- Seals the lid of a small aluminium terminal box against paint mist and thinners.
- Datum: the middle of the box. Its rim is 96 x 48 mm outside with 3 mm corners, round an opening of 80 x 38 mm with 5.5 mm corners.
- Four M3 screws pass through at 44 mm lengthwise and 19.5 mm crosswise from the middle. The lid is flat, 3 mm thick.
- Small screws and a thin lid: the seal must close under light force.
- Opened now and then for wiring.
- 24 a year.

With only four M3 screws the seal has to be soft, and it must bear thinners. Closed-cell polyethylene foam does both; solid rubber would need far more force to follow the rim.

The sheet is 1.5 mm thick and is squeezed by 0.5 mm, a third of its thickness. Nothing solid limits the squeeze, so the fitter draws the lid down evenly.

The outline and window copy the rim, which leaves 8 mm of foam at the ends and 5 mm along the sides. The four 3.4 mm screw holes sit in the wider ends, with 4 mm of foam between each hole and the window's rounded corner. It is laser cut, since 24 pieces a year don't repay a cutting die.

The model, in CadQuery:

```python
"""Box gasket."""

import cadquery as cq

CLEAR = {3: 3.4, 4: 4.5, 5: 5.5, 6: 6.6, 8: 9.0}

BOX_L = 96
BOX_W = 48
GASKET_T = 1.5
BOX_ROOM = (80, 38)
BOX_R = 5.5
LID_HOLE_X = 44
LID_HOLE_Y = 19.5


def make_box_gasket():
    window = (
        cq.Workplane("XY")
        .rect(*BOX_ROOM)
        .extrude(GASKET_T)
        .edges("|Z")
        .fillet(BOX_R)
    )
    return (
        cq.Workplane("XY")
        .rect(BOX_L, BOX_W)
        .extrude(GASKET_T)
        .edges("|Z")
        .fillet(3)
        .faces(">Z")
        .workplane()
        .rarray(2 * LID_HOLE_X, 2 * LID_HOLE_Y, 2, 2)
        .hole(CLEAR[3])
        .cut(window)
    )


result = make_box_gasket()
```
